The linkage room in the top of a three-armed gripper body needs a lid, removable for repairs. Sizes are from the central axis, with arms at 30°, 150° and 270°.

The body's arms are 43 mm wide, joined by valleys of 10 mm radius, with a 3.5 mm chamfer round the top edge. The lid's seat is 1.5 mm below the body's top and ends in a straight step across each arm, 26 mm out. The lid should finish flush. Jaws stand up through the arms from 27 mm outward, and move away from there.

One M4 button-head screw per arm sits 21 mm out and 15.5 mm to the left of the arm's middle, seen from above and looking outward.

A bronze washer, 15 mm across, presses up on the middle with 150 N and rubs there as the linkage turns. Indoor use with light dust; quantity 1,000 a year.

Flush on a 1.5 mm seat means 1.5 mm sheet. Stainless 304 needs no coating that the washer could rub through, and I estimate that the push lifts its middle by about 0.05 mm, still to be tested. The 150 N is shared by three screws, 50 N each.

The outline is a short-armed star 0.5 mm inside the body's flanks, so its valleys have 10.5 mm radii. Because of the body's chamfer, its edge overhangs the seat by 1.5 mm. The arms end 25.8 mm out, which leaves 0.2 mm to the step in the body and 1.2 mm to the closed jaws. Corners are rounded to 0.5 mm.

The screw holes are 4.5 mm, enough to take up position errors between sheet and body. There is no hole in the middle, so the washer has a full face to run on.

With no bends or threads, laser cutting and tumbling finish it.

The part in CadQuery (millimetres):

```python
"""Cover."""

from math import cos, radians, sin, tan
import cadquery as cq

NEAR, RIGHT, LEFT = 270, 30, 150
ARMS = (NEAR, RIGHT, LEFT)
ARM_W = 43
VALLEY_FILLET = 10
COVER_T, COVER_SEAT_R, COVER_GAP, COVER_INSET, COVER_CORNER = 1.5, 26, 0.2, 0.5, 0.5
SCREW_AT = (21, 15.5)  # r, t
SCREW_CLEAR = 4.5


def spot(arm, r, t=0):
    """A point of an arm, in the gripper's frame."""
    a = radians(arm)
    return (r * cos(a) - t * sin(a), r * sin(a) + t * cos(a))


def star(corners, fillet_radius, thickness):
    """Three arms with these end corners, joined by round valleys."""
    half = corners[-1][1]
    points = [spot(arm, *p) for arm in ARMS for p in (*corners, (half / tan(radians(60)), half))]
    body = cq.Workplane("XY").polyline(points).close().extrude(thickness)
    return body.edges("|Z").sort(lambda e: e.Center().Length)[:3].fillet(fillet_radius)


r, half = COVER_SEAT_R - COVER_GAP, ARM_W / 2 - COVER_INSET
cover = (
    star([(r, -half), (r, half)], VALLEY_FILLET + COVER_INSET, COVER_T)
    .edges("|Z")
    .sort(lambda e: e.Center().Length)[-6:]
    .fillet(COVER_CORNER)
    .faces(">Z")
    .workplane(origin=(0, 0, 0))
    .pushPoints([spot(arm, *SCREW_AT) for arm in ARMS])
    .hole(SCREW_CLEAR)
)

result = cover
```
